- Removable front wall of a robot's cabinet, through which the arm's cable enters.
- The cable is 7 mm thick. It comes down over the worktop's edge and passes the wall 62 mm right of the centre line, seen from inside, and 419 mm above the cabinet's floor. It must not be cut or pinched. Inside the cabinet a clip, screwed under the plate that bears the arm, holds it, and it unplugs there.
- All heights run from the cabinet floor's top.
- A plate that bears the arm lies behind the wall from 438 mm upward.
- Room: 452 mm between side walls, 458 mm up to the worktop.
- Frame threads, M5: at ±211, heights 15, 229 and 443; one more on the centre line at 15.
- No load but handling.
- Quantity: 100 a year.

Nothing loads this wall, so 2 mm aluminium sheet is enough. It is cut by laser and powder coated, with no bends. The outline is 451 x 457 mm, 0.5 mm clear all round. Seven 6 mm holes take the M5 screws.

The cable gets a slot near the top, 44 mm high. It is 140 mm wide at the bottom and widens to about 197 mm, with 8 mm corner radii. The slot runs from 387 to 431 mm, so the cable at 419 mm passes well inside it, and the upper edge stays 7 mm below the plate behind. A strip of 26.5 mm is left above the slot, which ties the panel's two upper corners together. The cable therefore has to be unplugged, unclipped and drawn out through the slot before the panel comes off.

The slot's edges, like the outline, are broken 0.3 mm on both sides. The cable can then touch them without being cut.

CAD program (CadQuery, mm):

```python
"""Front panel."""

import cadquery as cq

THIN_EDGE = 0.3
BASE_H = 352
SHELL_WALL = 3
POST_TOP = BASE_H - SHELL_WALL
BUSH_H = 4
CABINET_W = 456
PANEL = 2
TOP_Z = 825
WORKTOP = 6
FLOOR_Z = POST_TOP + BUSH_H
FLOOR = 8
TUBE = 30
FRAME_W = CABINET_W - 2 * PANEL
FRAME_Z = FLOOR_Z + FLOOR
FRAME_TOP = TOP_Z - WORKTOP
FRAME_Y = (FRAME_W - TUBE) / 2
FRAME_H = FRAME_TOP - FRAME_Z
PANEL_ROWS = (TUBE / 2, FRAME_H / 2, FRAME_H - TUBE / 2)
END_SCREWS = [(y, z) for y in (-FRAME_Y, FRAME_Y) for z in PANEL_ROWS]
FRONT_SCREWS = END_SCREWS + [(0, PANEL_ROWS[0])]
CABLE_SLOT = (200, 140, 44)
CABLE_SLOT_Z = 770


def panel(width, screws):
    """y = 0 is the cabinet's floor."""
    holes = cq.Workplane("XY").pushPoints(screws).circle(3).extrude(PANEL)
    return (
        cq.Workplane("XY")
        .center(0, FRAME_H / 2)
        .rect(width, FRAME_H - 1)
        .extrude(PANEL)
        .edges("|Z")
        .fillet(1.5)
        .faces("|Z")
        .edges()
        .chamfer(THIN_EDGE)
        .cut(holes)
    )


wide, narrow, height = (size / 2 for size in CABLE_SLOT)
z = CABLE_SLOT_Z - FRAME_Z
slot = (
    cq.Workplane("XY")
    .polyline([(-narrow, z - height), (narrow, z - height), (wide + 8, z + height), (-wide - 8, z + height)])
    .close()
    .extrude(PANEL)
    .edges("|Z")
    .fillet(8)
)
slot_area = cq.selectors.BoxSelector(
    (-wide - 10, z - height - 2, -1), (wide + 10, z + height + 2, PANEL + 1), boundingbox=True
)

result = (
    panel(FRAME_W - 1, FRONT_SCREWS)
    .cut(slot)
    .faces("|Z")
    .edges(slot_area)
    .chamfer(THIN_EDGE)
)
```
